We need the lower part of an outdoor transformer's oil tank: floor and two long sides. Heights count from its underside, other places from its middle.

- Two steel channels run across beneath it, from 307 to 350 mm either way along the tank.
- Separate 5 mm plates close the ends, outer faces 930 mm apart. Each needs an oil-tight fillet weld outside, along the floor.
- The long sides' outer faces are 440 mm apart and end 160 mm up. Corner posts stand on them, and 1.5 mm fin walls lap 5 mm over them.
- Ribs brace the sides inside, from 115 to 130 mm up.
- Four guide pins are welded to the floor, at 145 mm across and 330 mm along.
- An earthing stud is welded to one side, 380 mm along and 80 mm up.

Oil presses with up to 0.35 bar. Yearly number: 600.

The floor and both sides are one sheet of S235, laser-cut and bent twice. The long lower edges are then bends, with no seam that could leak. S235 welds readily to the channels, posts and fin walls, and paint protects it from rain.

Pressure on the floor sets the thickness. A strip across it, 430 mm between the sides and taken as free to turn at both bends, bears 0.035 x 430² / 8 = 809 N mm per mm of length. In 5 mm sheet that is 809 / (5² / 6) = 194 MPa, against a yield of 235. The channels beneath add support, left out here.

The bends have a 5 mm inside radius. At each end the floor runs 6 mm past the sides, as a ledge for the end plate's outer fillet weld. This ledge is 415 mm wide, so it stops 2.5 mm short of each bend and stays flat when the sides are folded up.

CAD program (build123d, mm):

```python
"""Pan."""

from build123d import *

TANK_W, TANK_L = 440, 930
TANK_T = 5
PAN_H, FLOOR_LIP = 160, 6  # the floor stands out under the ends' fillet welds
PAN_W = TANK_W - 2 * TANK_T
FLOOR_LIP_W = PAN_W - 3 * TANK_T
UP = (Align.CENTER, Align.CENTER, Align.MIN)


def folded(path, thickness, radius):
    """The edge of a sheet that is bent along a centre line, with that inside radius."""
    with BuildSketch() as sketch:
        with BuildLine():
            FilletPolyline(*path, radius=radius + thickness / 2)
        trace(line_width=thickness)
    return sketch.sketch


x, z = (TANK_W - TANK_T) / 2, TANK_T / 2
with BuildPart() as pan:
    extrude(Plane.XZ * folded([(-x, PAN_H), (-x, z), (x, z), (x, PAN_H)], TANK_T, TANK_T), TANK_L / 2, both=True)
    Box(FLOOR_LIP_W, TANK_L + 2 * FLOOR_LIP, TANK_T, align=UP)

result = pan.part
```
